An action camera of 0.15 kg has to be held on a flat bracket so that it can be tipped by hand and clamped, outdoors and in damp crawl spaces. The camera has two lugs, 3.14 mm thick and 15 mm wide, centred 3.1 mm to each side of its middle, with an M5 cross bolt whose axis must lie 21 mm above the bracket; the bolt has a knob 25 mm across on one side and a nut 8 mm across flats on the other, which no spanner can reach. Measured from the point under the bolt's middle, the bracket has M3 screw holes at (-7, -17) and (7, 17), y being along the bolt; a 3 g bump brings 4.4 N, and 40 mounts are made a year.

Thin fingers, a nut pocket and a foot in one piece would take several milling set-ups. At 40 a year I print it in PA12, which also bends enough for the fingers to clamp.

Three fingers, each 3 mm thick, stand with 3.2 mm gaps for the camera's lugs. That leaves each lug 0.06 mm of play, less than a print scatters, so a tight gap is filed until the lug slides in. The gaps go down to 10.5 mm above the bracket, which leaves a solid block below. The bolt hole is 5.2 mm.

The nut cannot be held by a spanner, so a 14 mm boss on the outer finger has a hexagonal pocket, 7.9 mm across flats and 4.5 mm deep. The 8 mm nut is pressed in. Such nuts may measure as little as 7.78 mm, which would be loose, so a drop of epoxy on the flats keeps it there.

The foot is 22 × 43 × 3 mm. Its two screws sit on a diagonal, out of the way of the finger block and the nut boss.

The part in build123d (millimetres):

```python
"""Camera mount."""

from build123d import *

SHEET = 2
PLATE = 3
ANGLE_DROP = 36
FINGER = 3  # action-camera mount: 3 mm fingers, M5 thumbscrew
FINGER_GAP = 3.2
FINGER_R = 7.5
FINGER_AT = (-3, -10)
NUT_BOSS = (14, 4.5, 7.9)  # the thumbscrew's nut is pressed in: diameter, height, across the flats
MOUNT_HOLES = [(FINGER_AT[0] + 7 * s, 17 * s) for s in (-1, 1)]  # clear of the thumbscrew and its nut
LOW = (Align.CENTER, Align.CENTER, Align.MIN)
CLEAR = {3: 3.4, 4: 4.5}
MOUNT_Z = PLATE + SHEET - ANGLE_DROP
FINGER_STEP = FINGER + FINGER_GAP
FINGER_FACE = FINGER_STEP + FINGER / 2

rise = FINGER_AT[1] - MOUNT_Z
with BuildPart() as mount:
    with BuildSketch():
        RectangleRounded(22, 43, 4)
        with Locations(*[(x - FINGER_AT[0], y) for x, y in MOUNT_HOLES]):
            Circle(CLEAR[3] / 2, mode=Mode.SUBTRACT)
    extrude(amount=PLATE)
    with BuildSketch(Plane.XZ):
        Rectangle(2 * FINGER_R, rise, align=(Align.CENTER, Align.MIN))
        with Locations((0, rise)):
            Circle(FINGER_R)
            Circle(2.6, mode=Mode.SUBTRACT)
    extrude(amount=FINGER_FACE, both=True)
    with BuildSketch(Plane.XZ.offset(-FINGER_FACE)):
        with Locations((0, rise)):
            Circle(NUT_BOSS[0] / 2)
            RegularPolygon(NUT_BOSS[2] / 2, 6, major_radius=False, mode=Mode.SUBTRACT)
    extrude(amount=-NUT_BOSS[1])
    with Locations(*[(0, s * FINGER_STEP / 2, rise - FINGER_R - 3) for s in (-1, 1)]):
        Box(3 * FINGER_R, FINGER_GAP, 3 * FINGER_R, align=LOW, mode=Mode.SUBTRACT)

result = mount.part
```
